A robot's brackets bolt to this part, which sits on a small servo's output shaft. Heights count from its underside.

- Shaft: 25-tooth spline, 5.9 mm over the teeth and 5.4 at the roots, ending at height 3.1. Torque 0.49 N m, reversing, with no play allowed.
- Centre screw: M2 x 8, head 4.0 mm across, 7 mm of it in the shaft.
- Brackets: 8 mm centring hole; 1.4 mm screw holes every 22.5° on a 13 mm circle, but at the four quarters on a 10 mm circle.
- The servo's case lies 0.3 mm below the underside. From 4.7 mm behind the axis its roof rises to height 0.7, and bracket screws may poke through by 1 mm.
- The case ends 8.8 mm in front of the axis; stay inside that.
- A builder must see which quarter is which, and where neutral is.

The bracket wants a flat face with sixteen holes, and the shaft wants a fine spline. A moulding in PA6-GF30 gives both at once.

The disc is 16 mm across and 1.6 mm thick. Its underside is at height 1.95, which leaves 1.25 mm over the roof for screw tips. A 7.9 mm ring on top centres the bracket.

The socket is 0.03 mm tight on the spline, so torque can reverse without play. Above it a 1.0 mm web takes the screw's clamp, with the head in a shallow seat.

One, two, three and four small notches in the rim mark the quarters. They fall where the holes lie on the inner circle, so rim and holes don't weaken each other. A groove on top marks neutral. The mould parts under the disc, and the gate sits on the rim between the two notches of one quarter.

CAD program (CadQuery, mm):

```python
"""Horn."""

import math
import cadquery as cq


def polar(radius, degrees, about=(0, 0)):
    return about[0] + radius * math.cos(math.radians(degrees)), about[1] + radius * math.sin(math.radians(degrees))


BLEND_R = 0.2
DRAFT = 0.5
LIP_H = 0.6
HORN_SCREW_D = 2.0
SCREW_PLAY = 0.15
SPLINE_TEETH, SPLINE_D, SPLINE_ROOT, SPLINE_PRESS = 25, 5.9, 5.4, 0.03  # radio-control servo spline, 25T x 5.9
MARK_W, MARK_H = 0.4, 0.15  # neutral marks
PIN_LEAD = 0.15
HORN_D, HORN_T, HORN_DISC_Z = 16.0, 1.6, 1.95
HUB_D, HORN_H, RING_EDGE_R = 7.9, 4.5, 0.6
HORN_SOCKET_H, HORN_SEAT_Z, HORN_SEAT_D = 3.1, 4.1, 4.5
HORN_HOLE_D, HORN_INNER_PCD, HORN_OUTER_PCD, HORN_PLACES = 1.4, 10.0, 13.0, 16
RIM_NOTCH_R, RIM_NOTCH_STEP = 0.35, 9  # one notch at the neutral mark, then two, three and four, each a quarter turn further clockwise from above


def slope(height, angle=DRAFT):
    return height * math.tan(math.radians(angle))


def spline_outline(grow=0.0):
    step = 360 / SPLINE_TEETH
    corners = ((-0.4, SPLINE_ROOT), (-0.1, SPLINE_D), (0.1, SPLINE_D), (0.4, SPLINE_ROOT))
    points = [polar(d / 2 + grow, (k + share) * step - 90) for k in range(SPLINE_TEETH) for share, d in corners]
    return cq.Workplane("XY").polyline(points).close()


disc_top = HORN_DISC_Z + HORN_T
notches = [
    polar(HORN_D / 2, -90 - 90 * quarter - RIM_NOTCH_STEP * quarter / 2 + RIM_NOTCH_STEP * k)
    for quarter in range(4)
    for k in range(quarter + 1)
]
disc_outline = cq.Sketch().circle(HORN_D / 2).push(notches).circle(RIM_NOTCH_R, mode="s").reset().clean()
disc = (
    cq.Workplane("XY", origin=(0, 0, HORN_DISC_Z))
    .placeSketch(disc_outline)
    .extrude(HORN_T, taper=DRAFT)
    .faces(">Z")
    .edges()
    .fillet(BLEND_R / 2)
)

# Hub and ring, drafted both ways from the middle of the disc
hub = (
    cq.Workplane("XZ")
    .polyline([
        (0, 0),
        (HUB_D / 2 - slope(HORN_DISC_Z), 0),
        (HUB_D / 2 + slope(HORN_T / 2), HORN_DISC_Z + HORN_T / 2),
        (HUB_D / 2 - slope(HORN_H - disc_top), HORN_H),
        (0, HORN_H),
    ])
    .close()
    .revolve(360, (0, 0, 0), (0, 1, 0))
    .edges(">Z")
    .fillet(RING_EDGE_R)
)
horn = disc.union(hub)

# Sixteen holes for the bracket; those on the four marks lie further in
holes = [polar((HORN_OUTER_PCD if k % 4 else HORN_INNER_PCD) / 2, k * 360 / HORN_PLACES) for k in range(HORN_PLACES)]
horn = horn.cut(cq.Workplane("XY").pushPoints(holes).circle(HORN_HOLE_D / 2).extrude(HORN_H))

# Spline socket, screw seat and neutral mark
horn = (
    horn.cut(spline_outline(-SPLINE_PRESS / 2).extrude(HORN_SOCKET_H))
    .cut(cq.Workplane(obj=cq.Solid.makeCone(SPLINE_D / 2 + PIN_LEAD, SPLINE_D / 2 + PIN_LEAD - LIP_H, LIP_H)))
    .cut(cq.Workplane("XY").circle((HORN_SCREW_D + SCREW_PLAY) / 2).extrude(HORN_H))
    .cut(cq.Workplane("XY", origin=(0, 0, HORN_H)).circle(HORN_SEAT_D / 2).extrude(HORN_SEAT_Z - HORN_H))
    .cut(
        cq.Workplane("XY", origin=(0, -SPLINE_D / 2 + PIN_LEAD, HORN_H))
        .rect(MARK_W, 2 * MARK_W)
        .extrude(-MARK_H)
    )
)

result = horn
```
